- The part of a padlock that the inspector's key turns. It carries three wafers and drives a cam above it.
- Datum: its axis; z = 0 at the lock's underside, where the key enters.
- Case: bore 6.25 mm to z 1.3, then 8.25 mm to z 12.2. It must not drop out.
- Key: blade 1 mm thick, 3.4 mm high, working at z 3.2, 5.8 and 8.4.
- Wafers at those heights: 0.8 mm thick, 3.2 mm wide, sliding across the axis along the blade's height, 0.8 mm out on one side and 0.85 on the other. Each has an ear reaching 2.9 mm from its centre line.
- A coil spring of 1.3 mm diameter, 3.5 mm long when extended, pushes each ear outward.
- Cam: a slot 1.75 mm wide across a 5.4 mm foot, z 12.2 to 14.6.
- Turns 150° under 0.2 N m.
- Rain and grit. 500,000 a year.

Wafer slots and spring pockets all run the same way, across the axis, so a zinc die can pull along them and leave them finished. Only the keyway needs a side core, drawn out downward. Nickel plating protects the exposed face.

The body is 8 mm in diameter, with a 6 mm face. The shoulder between them rests on the case's floor and keeps the plug in.

The keyway is 3.5 x 1.1 mm, 0.1 mm over the blade each way at its closed end, and widens toward the mouth. The slots are 3.4 x 1.0 mm, which gives the wafers 0.2 mm of play, and about 1.5 mm of metal stands between them. The spring pockets are 1.5 mm wide and open on one side, with a way for the ears, so springs and wafers load from the same direction.

A tang 1.6 mm thick and 5.0 mm wide drives the cam. At 0.2 N m it sees 200 / (0.267 x 5 x 1.6²) = 59 MPa in torsion.

The model, in CadQuery:

```python
"""Key plug. The keyway opens downward, and the tang drives the cam"""

import math

import cadquery as cq

PLAY = 0.2
END_PLAY = 0.15
DRAFT = 1
END_DRAFT = 3
CAST_R = 0.3
FLOOR = 1.3
PLUG_D, PLUG_TOP, PLUG_FACE_D, TANG_T, TANG_H = 8, 12, 6, 1.6, 2.2
KEYWAY_W = 1.1
KEYWAY_H = 3.5
KEYWAY_TOP = 10.6
WAFER_Z = (3.2, 5.8, 8.4)
WAFER_W = 3.2
WAFER_T = 0.8
SPRING_Y = 2.35
SPRING_FLOOR = -1.7
SPRING_OD = 1.3
FOOT_D = 5.4


def drafted_ends(z0, z1):
    """Trims a piece that is cast on its side: its ends fall away from the parting."""
    return (
        cq.Workplane("YZ", origin=(0, 0, (z0 + z1) / 2))
        .rect(2 * PLUG_D, z1 - z0)
        .extrude(PLUG_D, both=True, taper=DRAFT)
    )


def keyway():
    depth = KEYWAY_TOP + 1
    flare = depth * math.tan(math.radians(DRAFT))
    top = cq.Sketch().rect(KEYWAY_H, KEYWAY_W).vertices().fillet(CAST_R)
    bottom = (
        cq.Sketch()
        .rect(KEYWAY_H + 2 * flare, KEYWAY_W + 2 * flare)
        .vertices()
        .fillet(CAST_R + flare)
    )
    return (
        cq.Workplane("XY", origin=(0, 0, KEYWAY_TOP))
        .placeSketch(top, bottom.moved(cq.Location(cq.Vector(0, 0, -depth))))
        .loft()
    )


def wafer_slots():
    depth = PLUG_D / 2
    flare = depth * math.tan(math.radians(DRAFT / 2))
    width, height = WAFER_W + PLAY, WAFER_T + PLAY
    slot = (
        cq.Workplane("YZ")
        .rect(width, height)
        .workplane(offset=depth)
        .rect(width + 2 * flare, height + 2 * flare)
        .loft()
        .mirror("YZ", union=True)
    )
    room = cq.Workplane()
    for z in WAFER_Z:
        room = room.add(slot.translate((0, 0, z)))
    return room.combine()


def spring_pockets():
    """Open toward +x, with a way for the wafers' ears."""
    depth = PLUG_D / 2 - SPRING_FLOOR
    flare = depth * math.tan(math.radians(DRAFT / 2))
    radius = (SPRING_OD + PLAY) / 2
    height = WAFER_T + END_PLAY
    ear_way = (
        cq.Workplane("YZ", origin=(SPRING_FLOOR, SPRING_Y - SPRING_OD / 2, 0))
        .rect(SPRING_OD, height)
        .workplane(offset=depth)
        .rect(SPRING_OD + 2 * flare, height + 2 * flare)
        .loft()
    )
    pocket = (
        cq.Workplane("YZ", origin=(SPRING_FLOOR, SPRING_Y, 0))
        .circle(radius)
        .workplane(offset=depth)
        .circle(radius + flare)
        .loft()
        .union(ear_way)
    )
    room = cq.Workplane()
    for z in WAFER_Z:
        room = room.add(pocket.translate((0, 0, z)))
    return room.combine()


tang = (
    cq.Workplane("YZ", origin=(0, 0, PLUG_TOP + (TANG_H - 1) / 2))
    .rect(FOOT_D - 2 * PLAY, TANG_H + 1)
    .extrude(TANG_T / 2, both=True, taper=END_DRAFT)
)

plug = (
    cq.Workplane("XY")
    .circle(PLUG_D / 2)
    .extrude(PLUG_TOP + 1)
    .intersect(drafted_ends(FLOOR, PLUG_TOP))
    .union(cq.Workplane("XY").circle(PLUG_FACE_D / 2).extrude(FLOOR + 1))
    .intersect(drafted_ends(PLAY, PLUG_TOP + 1))
    .union(tang)
    .cut(wafer_slots())
    .cut(spring_pockets())
    .cut(keyway())
)

result = plug
```
